The hip joins a toy robot's torso to its two feet and carries everything above. A push of 110 N on the head passes through it.

Datum: centre of the waist, at the underside of the torso's floor; x sideways, y aft, z up. That floor is 2 mm thick and rises 0.6° toward front and back. It has a central opening about 46 mm square, and the torso measures 78 by 79 mm there. A clamping flange lies on top of the floor, with 2.6 mm screws at (±20, −20) and (±17, 20).

The feet are domes, 71 mm wide and 99 mm long, centred at x ±37.3, with tops at z −4. From each rises a hollow post, 10.8 mm thick, at (±24, 0) up to z −3; the motor leads come through it. Beside it, at y −11 and 10, stand two 5.4 mm seats with tops at z −5, drilled for 2.6 mm screws from above. Make 100,000 a year.

I make the hip an open bowl with a 1.8 mm wall, because leads must pass and screws must be driven from above. Its underside is scooped out to follow the domes, 0.15 mm clear, so the load goes through the screw seats and not the visible skins.

Each foot's post enters an 11 mm hole. Its two seats enter 5.7 mm sockets, whose roofs are 1.8 mm thick and take the screws. The unequal spacing keeps the feet facing forward.

Four posts at (±25, ±25) carry the torso's floor, just outside its opening. They are 0.26 mm higher than the datum, to meet the floor's slope. Each takes 27.5 N on 6.9 mm², or 4 MPa. Four bosses rise 2 mm further through the opening to the flange, so its screws close on the hip with the floor held between.

ABS is stiff enough at these stresses and takes the body's colour. All holes and posts are vertical, so the injection mould opens straight up and down.

The part in CadQuery (millimetres):

```python
"""Hip. Here z is measured from the ground, so the datum at the waist lies at z = 47; x and y are the same."""

import math
import cadquery as cq

WALL = 2.0
DRAFT = 0.7  # degrees, on bosses, ribs and pockets
GAP = 0.1  # between mouldings that meet
BIG = dict(pilot=2.1, clear=2.9, boss=5.4)
FOOT = [(7, 35.4, 49.3, 2.1), (15, 34.4, 47.9, 2.1), (22, 31.9, 44.4, 2.1), (29, 27.6, 38.4, 2.1), (35, 21.8, 30.4, 2.1), (40, 13.8, 19.2, 2.1), (43, 0, 0, 2.1)]
HIP = [(22.8, 0, 0, 2), (24.2, 10, 9.6, 2), (27, 17.6, 17.6, 2.3), (31, 24.8, 25, 2.6), (37, 32.4, 31.6, 3), (42, 36, 35.6, 3.4), (49, 38.6, 39.8, 3.9)]
WAIST = 47
FLOOR_RISE = math.tan(math.radians(0.6))  # the draft of the torso's floor, fore and aft of the seam
FOOT_X = 37.3
FOOT_WALL = 1.8
POST_X = 24
POST_D = 10.8
HIP_SCREW_Y, HIP_SEAT, HIP_SEAT_T = (-11, 10), 42, 1.8  # unequal, so that the feet go on facing forward
FLANGE_SCREW = 20
FLANGE_KEY = 3
HIP_PAD = 25  # four posts, on which the torso's floor stands
HIP_PAD_Z = WAIST + HIP_PAD * FLOOR_RISE
FLANGE_Z = HIP_PAD_Z + WALL
UP = (0, 0, 1)
DOWN = (0, 0, -1)


def spline(knots, values):
    """The natural cubic spline through the values, as a function of the knots' measure."""
    h = [b - a for a, b in zip(knots, knots[1:])]
    upper, right = [0], [0]
    for i in range(1, len(h)):
        pivot = 2 * (h[i - 1] + h[i]) - h[i - 1] * upper[-1]
        right.append((6 * ((values[i + 1] - values[i]) / h[i] - (values[i] - values[i - 1]) / h[i - 1]) - h[i - 1] * right[-1]) / pivot)
        upper.append(h[i] / pivot)
    bend = [0] * len(knots)
    for i in range(len(h) - 1, 0, -1):
        bend[i] = right[i] - upper[i] * bend[i + 1]

    def at(s):
        i = min(max(sum(k <= s for k in knots) - 1, 0), len(h) - 1)
        t = (s - knots[i]) / h[i]
        return (1 - t) * values[i] + t * values[i + 1] - h[i] ** 2 / 6 * t * (1 - t) * ((2 - t) * bend[i] + (1 + t) * bend[i + 1])
    return at


def laid(rows, wall, count):
    """The rows at even steps along their profile, each moved inward by wall."""
    over = lambda some: [(z, -x, -y, n) for z, x, y, n in some]  # past a pole the profile runs on, mirrored
    before = over(rows[3:0:-1]) if rows[0][2] == 0 else []
    after = over(rows[-2:-5:-1]) if rows[-1][2] == 0 else []
    rows = before + rows + after
    knots = [0]
    for p, q in zip(rows, rows[1:]):
        knots.append(knots[-1] + math.hypot(q[0] - p[0], (q[1] - p[1] + q[2] - p[2]) / 2))
    curves = [spline(knots, column) for column in zip(*rows)]
    start = knots[len(before)] + 0.8 * bool(before)
    end = knots[-1 - len(after)] - 0.8 * bool(after)
    out = []
    for k in range(count):
        s = start + (end - start) * k / (count - 1)
        z, x, y, n = [f(s) for f in curves]
        dz, dx, dy, _ = [(f(s + 0.01) - f(s - 0.01)) / 0.02 for f in curves]
        flare = (dx + dy) / 2
        lift = wall * flare / math.hypot(dz, flare)
        inward = lambda rate: (wall * math.hypot(dz, rate) - rate * lift) / dz
        x, y = x - inward(dx), y - inward(dy)
        if x > 0.4 and y > 0.4:
            out.append((z + lift, x, y, n))
    return out


def section(z, half, depth, n):
    """A level outline."""
    def point(t):
        c, s = math.cos(t), math.sin(t)
        size = (abs(c) ** n + abs(s) ** n) ** (1 / n)
        return cq.Vector(half * c / size, -depth * s / size, z)
    points = [point(2 * math.pi * k / 24 - math.pi / 2) for k in range(24)]
    return cq.Wire.assembleEdges([cq.Edge.makeSpline(points, periodic=True, parameters=list(range(25)))])


def body(rows, wall=0.0, count=20):
    """The smooth solid through the rows, wall inside their skin."""
    return cq.Solid.makeLoft([section(*row) for row in laid(rows, wall, count)])


def block(x0, x1, y0, y1, z0, z1):
    return cq.Solid.makeBox(x1 - x0, y1 - y0, z1 - z0, cq.Vector(x0, y0, z0))


def boss(tip, way, d, long, draft=DRAFT):
    """A round post that grows from its tip toward its root."""
    return cq.Solid.makeCone(d / 2, d / 2 + long * math.tan(math.radians(draft)), long, cq.Vector(*tip), cq.Vector(*way))


def bore(mouth, way, d, deep):
    return cq.Solid.makeCylinder(d / 2, deep, cq.Vector(*mouth), cq.Vector(*way))


def pilot(mouth, way, d, deep):
    """A cored hole; it narrows toward its floor."""
    return boss(mouth, way, d + 0.05, deep, -0.6)


def domes(wall):
    dome = body(FOOT, wall, 18)
    return [dome.moved(cq.Location((s * FOOT_X, 0, 0))) for s in (1, -1)]


def hip_body(wall=0.0):
    """The bowl, scooped out where it sits on the domes."""
    return body(HIP, wall, 16).cut(*domes(-wall - 0.15))


hip_seats = [(s * POST_X, y, HIP_SEAT) for s in (1, -1) for y in HIP_SCREW_Y]
flange_screws = [(s * x, y) for s in (1, -1) for x, y in ((FLANGE_SCREW - FLANGE_KEY, FLANGE_SCREW), (FLANGE_SCREW, -FLANGE_SCREW))]
pads = [(s * HIP_PAD, t * HIP_PAD) for s in (1, -1) for t in (1, -1)]
below = block(-40, 40, -40, 40, 20, 44).cut(hip_body(1))

hip = (
    cq.Workplane(obj=hip_body())
    .cut(block(-50, 50, -50, 50, WAIST - GAP, 60))
    .cut(hip_body(FOOT_WALL))
)

# chamfered posts that the torso's floor stands on, its own thickness under the flange
for x, y in pads:
    post = boss((x, y, HIP_PAD_Z - 0.5), DOWN, 4.6, 14).cut(below)
    hip = hip.union(boss((x, y, HIP_PAD_Z), DOWN, 3.6, 0.5, 45).fuse(post))
for x, y in pads:
    hip = hip.cut(pilot((x, y, HIP_PAD_Z), DOWN, 2, 6.5))

# bosses for the flange, sockets for the domes' seats, holes for their posts
for x, y in flange_screws:
    hip = hip.union(boss((x, y, FLANGE_Z), DOWN, BIG["boss"], 20).cut(below))
seat_domes = domes(-1)
for x, y, z in hip_seats:
    hip = hip.union(boss((x, y, z + HIP_SEAT_T), DOWN, BIG["boss"] + 3, 8).cut(*seat_domes))
for x, y, z in hip_seats:
    hip = hip.cut(boss((x, y, z), DOWN, BIG["boss"] + 0.3, 8))
    hip = hip.cut(bore((x, y, z - 1), UP, BIG["clear"], 4))
for s in (1, -1):
    hip = hip.cut(boss((s * POST_X, 0, 46), DOWN, POST_D + 0.2, 12))
for x, y in flange_screws:
    hip = hip.cut(pilot((x, y, FLANGE_Z), DOWN, BIG["pilot"], 12))

result = hip
```
